Background: a worm gearbox stands on a flat plate between two cross ties. This upright part, used in pairs, supports the plate. In the left module it also steadies the tip of the shaft on which that module rocks.

Measured from the shaft's axis:
- Tip of the shaft: 35 mm in diameter, held fast.
- Ties: 30 mm wide, inner faces 75 mm to each side, tops 7 mm above the axis.
- Underside of the gearbox plate: 25 mm above the axis; the plate is 210 mm long.
- Lowest point allowed: 40 mm below the axis.
- Shaft load: up to about 6 kN fore and aft in a laden turn, 2.4 kN vertically.
- One shape for both modules; the right one has no shaft. 800 a year.

The part has to rest on two ties, hold up a plate and surround a shaft, all in one plane. That suits a T-shaped plate, laser cut from 6 mm S235.

The stem is 150 mm wide and drops exactly between the ties, so a fore-and-aft push from the shaft goes straight into a tie's side. The shoulders, out to 100 mm each way, rest on the ties and set the gearbox plate's height without a jig. They stop 5 mm short of the plate's ends, which leaves a ledge for welding.

The shaft's hole is 35.3 mm. The lower edge lies 26 mm below the axis, which keeps 8 mm of steel under the hole, close to the 7 mm above it. Bearing pressure is low: 6,000 / (35 × 6) = 29 MPa. In the right module the hole stays empty, which costs less than a second shape to cut and sort.

The model, in CadQuery:

```python
"""Seat web. About the pivot's axis; its shoulders rest on the gearbox ties."""

import cadquery as cq

PLATE_T = 6
AXLE_Z = 285
DRIVE_Z = 388
GEARBOX_FOOT = 72
SEAT_Z = DRIVE_Z - GEARBOX_FOOT - PLATE_T
SEAT_L = 210
SEAT_WEB_LOW = 259
TIE_W = 30
TIE_Z = 277
TIE_X = (SEAT_L - TIE_W) / 2
PIVOT_TIP_D = 35

end, waist, top, shoulder, low = SEAT_L / 2 - 5, TIE_X - TIE_W / 2, SEAT_Z - AXLE_Z, TIE_Z + TIE_W / 2 - AXLE_Z, SEAT_WEB_LOW - AXLE_Z
half = [(waist, low), (waist, shoulder), (end, shoulder), (end, top)]

result = (
    cq.Workplane("XY")
    .polyline(half + [(-x, z) for x, z in reversed(half)])
    .close()
    .moveTo(0, 0)
    .circle(PIVOT_TIP_D / 2 + 0.15)
    .extrude(PLATE_T)
)
```
